Along each side of a robot's equipment bay, a top rail carries the edge of the deck on which a robot arm stands. It fits between two upright posts, 30 mm square, whose facing sides are 680 mm apart. Each post has a 9 mm hole on the rail's centreline, and an M8 screw from outside reaches 19 mm past the post. The deck lies on the rail's top and is held by M6 screws 300, 470 and 590 mm from one post. With the arm stretched sideways, the rail takes about 665 N, 90 mm from the other post. Two are needed a year, for indoor use.

The deck's screws need threads along the top, and a slotted profile gives them anywhere without drilling. I take 30 x 30 mm aluminium profile, as wide as the posts, sawn to 680 mm and painted.

The posts' screws enter the ends, so the profile's 6.8 mm core hole is tapped M8 there, 24 mm deep for 19 mm of screw. This joint then needs no bracket.

As a beam on two supports the rail carries 665 x 90 x 590 / 680 = 52 N m. The section's modulus is about 2,700 mm³, so that is 19 MPa. The sag under the load is about 0.3 mm if the deck gives no help. Stiffness is thus the limit here and not strength, and a thinner profile would show at the arm's tip.

CAD program (CadQuery, mm):

```python
"""Side rail. It lies along z with its middle at the origin; its four sides are alike, so any of them can be the top."""

import cadquery as cq

PROFILE = 30
PROFILE_CORE = 6.8
CORE_THREAD = 24
SLOT = [(3.1, 0), (3.1, 2.2), (8, 2.2), (8, 5), (4, 9)]  # half width, depth
BAY_LENGTH = 740


def profile_bar(length):
    """30-series T-slot profile with 6.2 slots."""
    bar = cq.Workplane("XY").box(PROFILE, PROFILE, length).edges("|Z").fillet(2)
    points = [(-x, depth - PROFILE / 2) for x, depth in SLOT] + [(x, depth - PROFILE / 2) for x, depth in SLOT[::-1]]
    slot = cq.Workplane("XY").polyline(points).close().extrude(length / 2, both=True)
    for side in range(4):
        bar = bar.cut(slot.rotate((0, 0, 0), (0, 0, 1), 90 * side))
    core = cq.Workplane("XY").circle(PROFILE_CORE / 2).extrude(length / 2, both=True)
    return bar.cut(core)


length = BAY_LENGTH - 2 * PROFILE
rail = profile_bar(length)
for end in ("XY", "XX"):
    side = 1 if end == "XY" else -1
    tap = cq.Workplane("XY", origin=(0, 0, side * length / 2)).circle(4).extrude(-side * CORE_THREAD)
    rail = rail.cut(tap)

result = rail
```
